- Job: carry a drone's flight controller so that rotor vibration hardly reaches its gyros.
- The controller is 84 x 44 x 13 mm, weighs 40 g and is held by foam tape on its flat underside.
- Four hollow silicone balls stand on the hatch below, at 52 mm to each side of the centre lengthwise and 15 mm crosswise. Each has a stiffness of 0.4 N/mm, and a 6 mm neck that snaps into a sheet about 1.5 mm thick.
- The rotors shake the frame at 50 Hz and above. The carried mass should resonate at about half of that.
- It sits under a closed canopy, at up to 40 degrees outside.
- 50 a year.

Resonance at about 25 Hz on four balls of 0.4 N/mm calls for some 60 g in all. The controller brings 40 g, so the tray should weigh close to 20 g.

A flat plate of 6061-T6, 120 x 48 x 1.52 mm, cut by laser, does this. Two windows of 26 x 22 mm bring it to about 18 g. The result is sqrt(4 x 400 / 0.058) / 6.28 = 26 Hz.

The windows lie under the controller but leave a frame of metal round them for the tape. The ball holes are 6 mm and lie beyond the controller's ends, so the balls can be pulled through with the controller in place. The sheet's thickness suits their necks. The corners are rounded to 8 mm.

The part in build123d (millimetres):

```python
"""Avionics tray."""

from build123d import *

TRAY = (120, 48)
TRAY_T = 1.52
DAMPER_NECK = 6
TRAY_DAMPERS = [(x, y) for x in (-52, 52) for y in (-15, 15)]
CUT = Mode.SUBTRACT


def flat_piece(outline, holes, thickness):
    """A sheet with round holes, given as (points, diameter)."""
    with BuildPart() as sheet:
        with BuildSketch():
            add(outline)
            for points, d in holes:
                with Locations(*points):
                    Circle(d / 2, mode=CUT)
        extrude(amount=thickness)
    return sheet.part


with BuildSketch() as outline:
    RectangleRounded(*TRAY, 8)
    with Locations((-20, 0), (20, 0)):
        RectangleRounded(26, 22, 5, mode=CUT)

result = flat_piece(outline.sketch, [(TRAY_DAMPERS, DAMPER_NECK)], TRAY_T)
```
